Drivers must notice a low delivery robot behind parked cars, so it carries a coloured flag on a 6 mm glass-fibre rod. Design the flag. It sits at the rod's top end, 1.17 m above the ground, and is glued there. The robot's tail ends 148 mm behind the rod, and the flag shouldn't reach past it. It should show at least 60 cm² from the side at any speed, even when the robot stands in still air. Gusts reach 20 m/s, with sun, rain and frost. Passers-by will brush against it. One a robot, 300 a year.

Cloth would hang down in still air, so the flag is a stiff sheet: PET, 0.8 mm thick, laser cut.

It is a blunt triangle, 120 mm high at the rod and 125 mm long, with a level top edge. That shows about 89 cm² and stays 23 mm short of the tail. The taper puts most of the area near the rod. A 20 m/s gust from the side pushes with some 2.6 N, about 47 mm out. At the root that gives 2.6 × 47 / 12.8 = 9.5 MPa, which PET stands easily.

A strip along the hoist is rolled hot round a mandrel to a sleeve of 6.1 mm bore that wraps the rod by 300 degrees. It leaves 0.05 mm for glue all round, over the full 120 mm, and needs no clip or screw. The tip is 20 mm high, with both its corners rounded to a radius of 10 mm. To cut it off 3 mm high isn't enough: at the height of a child's face, a stiff end of 3 × 0.8 mm with square corners can still injure an eye.

The model, in build123d:

```python
"""Pennant. A stiff triangle with a blunt, rounded tip, whose hoist is rolled round the rod; z = 0 is its top."""

from build123d import *

ROD_D = 6
PENNANT_L, PENNANT_H, PENNANT_T, PENNANT_WRAP = 125, 120, 0.8, 300
PENNANT_TIP_H, PENNANT_TIP_R = 20, 10  # blunt, for it is at the height of a child's face


def rounded(*corners):
    """A face through corners (x, y) or (x, y, radius)."""
    with BuildSketch() as face:
        with BuildLine():
            Polyline(*[c[:2] for c in corners], close=True)
        make_face()
        for c in corners:
            if len(c) > 2 and c[2]:
                fillet(face.vertices().sort_by_distance((c[0], c[1], 0))[0], c[2])
    flat = face.face()
    return flat if flat.normal_at().Z > 0 else -flat


def prism(face, plane, start, end, mode=Mode.ADD):
    """Extrudes a face that is drawn on plane, from start to end along the plane's normal."""
    extrude(plane.offset(start) * face, end - start, dir=plane.z_dir, mode=mode)


def panel(width, height, radius=0, at=(0, 0)):
    u, v = at
    return rounded(*[(u + i * width / 2, v + j * height / 2, radius) for i, j in ((-1, -1), (1, -1), (1, 1), (-1, 1))])


PENNANT_R = ROD_D / 2 + 0.05


def pennant_blade():
    return [(0, 0), (0, -PENNANT_H), (3, -PENNANT_H), (PENNANT_L, -PENNANT_TIP_H, PENNANT_TIP_R), (PENNANT_L, 0, PENNANT_TIP_R)]


with BuildPart() as part:
    prism(rounded(*pennant_blade()), Plane.XZ, PENNANT_R, PENNANT_R + PENNANT_T)
    sleeve = Plane((0, 0, 0), x_dir=(0, -1, 0), z_dir=(-1, 0, 0)) * panel(PENNANT_T, PENNANT_H, 0, (PENNANT_R + PENNANT_T / 2, -PENNANT_H / 2))
    revolve(sleeve, Axis((0, 0, 0), (0, 0, -1)), PENNANT_WRAP)

result = part.part
```
